- Holds the rear half of a battery pack on a robot's wooden platform. The pack slides in from the front by hand and must always stop at the same place.
- Datum: middle of the pack's front lower edge, y rearward, z up, mm.
- Pack: 34 wide, 25 high, 105 long, 175 g. The platform is at z = −2.
- A 2 mm hook-and-loop pad lies under the pack from y 12 to 48.
- A strap, 10 wide, goes round pack and platform at y 85, close to the pack's sides.
- Fixing points: M2.5 threads in the platform at x ±9, y 112.5, under spacers 6 in diameter that stand 3 above it.
- Load: 9 N rearward or sideways when the robot falls.
- Pouch cells: no sharp edges toward them.
- One per robot, five robots a year.

This is a one-piece cradle with a floor, two cheeks and an end stop, printed in PETG, which is tough enough for falls and needs no tooling for five pieces.

The floor is 2 mm thick, like the pad, so the pack lies level. It starts at y 50, just behind the pad. The cheeks are 2.4 mm thick and stand 0.5 mm off the pack on each side. They rise 14 mm above the platform; the 3 mm stop rises to 22 mm and so covers 20 of the pack's 25 mm, which keeps the pack from riding over it. A 12 mm gap in each cheek lets the strap lie against the pack.

Square edges could cut into the pouch cells, so every edge toward the pack has a 1.2 mm chamfer: the floor's front edge, over which the pack slides, the cheeks' inner edges at the top, at the mouth and at the strap gaps, the floor's edges in those gaps, and the stop's top edge. For the cells 0.5 mm would do; 1.2 mm also opens the mouth to 37.4 mm, 1.7 mm beyond the pack on each side, which guides it in.

Two lugs behind the stop fit over the spacers, which act as dowels and share the sideways load with the screws, as both have 0.3 mm of play. Inside, each lug's roof is a cone, so the tray prints on its floor without support.

The model, in OpenSCAD:

```openscad
// Pack tray. In the pack's frame: the pack lies on z = 0, between the cheeks and against the stop.

$fn = 96;
eps = 0.01;

CLEAR = 2.8;  // clearance hole for M2.5
LEAD_IN = 0.4;
SPACER_L = 3;
PILLAR_D = 6;
PACK_W = 34;
PACK_L = 105;
PAD_T = 2;
// round the pack's rear half; its floor is as thick as the pad
TRAY_FROM = 50;
TRAY_PLAY = 0.5;
CHEEK_T = 2.4;
CHEEK_H = 14;
STOP_T = 3;
STOP_H = 22;
// behind the stop; each sits over a spacer, as on a hollow dowel
LUG_D = 10;
LUG_H = 6;
LUG_GAUGE = 18;
LUG_PLAY = 0.3;
STRAP_AT = 85;
STRAP_W = 10;
BEVEL = 1.2;  // on every edge toward the pouch cells; at the mouth it guides the pack in

function row(count, pitch) = [for (k = [0 : count - 1]) (k - (count - 1) / 2) * pitch];

TRAY_LUGS = [for (x = row(2, LUG_GAUGE)) [x, PACK_L + STOP_T + LUG_D / 2 - 0.5]];

inside = PACK_W / 2 + TRAY_PLAY;
bore = (PILLAR_D + LUG_PLAY) / 2;
outside = inside + CHEEK_T;
rear = PACK_L + STOP_T;
cheek = CHEEK_H - PAD_T;
stop = STOP_H - PAD_T;
run = STOP_H - CHEEK_H;

// its roof is a cone, which prints without support
module dowel_room() {
    shoulder = SPACER_L + LUG_PLAY;
    hole = CLEAR / 2;
    rotate_extrude()
        polygon([
            [0, -eps], [bore + LEAD_IN, -eps], [bore + LEAD_IN, 0], [bore, LEAD_IN],
            [bore, shoulder], [hole, shoulder + bore - hole],
            [hole, LUG_H + eps], [0, LUG_H + eps]
        ]);
}

// for the edges round a strap gap; it reaches a little past them, so that its slopes cut right through
reach = BEVEL + 0.1;
module gap_bevel() {
    size = [TRAY_PLAY + 2 * reach, STRAP_W + 2 + 2 * reach, 2 * STOP_H];
    c = 2 * (reach + 0.1);
    hull() {
        cube(size - [0, c, c], center = true);
        cube(size - [c, 0, c], center = true);
        cube(size - [c, c, 0], center = true);
    }
}

module blank() {
    intersection() {
        rotate([90, 0, 90])
            linear_extrude(2 * outside + 2, center = true)
                polygon([
                    [TRAY_FROM, -PAD_T], [rear + 1, -PAD_T], [rear + 1, stop],
                    [PACK_L - STOP_T, stop], [PACK_L - STOP_T - run, cheek],
                    [TRAY_FROM + run, cheek], [TRAY_FROM, cheek - run]
                ]);
        // the rear corners are round
        translate([0, 0, -PAD_T - 1])
            linear_extrude(STOP_H + 2)
                hull() {
                    translate([-outside, TRAY_FROM - 1])
                        square([2 * outside, 1]);
                    for (x = row(2, 2 * (outside - CHEEK_T)))
                        translate([x, rear - CHEEK_T])
                            circle(CHEEK_T);
                }
    }
}

// The room's rim in [y, z], at depth d below the tray's outline
function rim(d) = let (m = d * tan(22.5)) [
    [TRAY_FROM + d, d - BEVEL],
    [TRAY_FROM + d, cheek - run - m],
    [TRAY_FROM + run + m, cheek - d],
    [PACK_L - STOP_T - run + m, cheek - d],
    [PACK_L - STOP_T + m, stop - d],
    [PACK_L + BEVEL - d, stop - d]
];

// Widens the pack's room toward its rim, all the way round
module rim_bevel() {
    outer = rim(-eps);
    inner = rim(BEVEL + eps);
    wide = inside + BEVEL + eps;
    narrow = inside - eps;
    last = len(outer) - 1;
    polyhedron(
        points = [
            for (k = [0 : last])
                for (p = [
                    [-wide, outer[k][0], outer[k][1]],
                    [wide, outer[k][0], outer[k][1]],
                    [narrow, inner[k][0], inner[k][1]],
                    [-narrow, inner[k][0], inner[k][1]]
                ]) p
        ],
        faces = concat(
            [[0, 1, 2, 3]],
            [for (k = [0 : last - 1]) for (j = [0 : 3])
                let (n = (j + 1) % 4)
                [4 * k + n, 4 * k + j, 4 * k + 4 + j, 4 * k + 4 + n]],
            [[4 * last + 3, 4 * last + 2, 4 * last + 1, 4 * last]]
        )
    );
}

module lug() {
    linear_extrude(LUG_H) {
        circle(LUG_D / 2);
        translate([-LUG_D / 2, -LUG_D / 2])
            square([LUG_D, LUG_D / 2]);
    }
}

module tray() {
    difference() {
        union() {
            difference() {
                blank();
                // the pack's room
                translate([-inside, 0, 0])
                    cube([2 * inside, PACK_L, STOP_H]);
                rim_bevel();
                // the strap passes
                for (x = row(2, 2 * outside))
                    translate([x, STRAP_AT, 0])
                        cube([2 * (outside - PACK_W / 2), STRAP_W + 2, 2 * STOP_H], center = true);
                for (x = row(2, PACK_W + TRAY_PLAY))
                    translate([x, STRAP_AT, STOP_H - reach])
                        gap_bevel();
            }
            for (p = TRAY_LUGS)
                translate([p[0], p[1], -PAD_T])
                    lug();
        }
        for (p = TRAY_LUGS)
            translate([p[0], p[1], -PAD_T])
                dowel_room();
    }
}

tray();
```
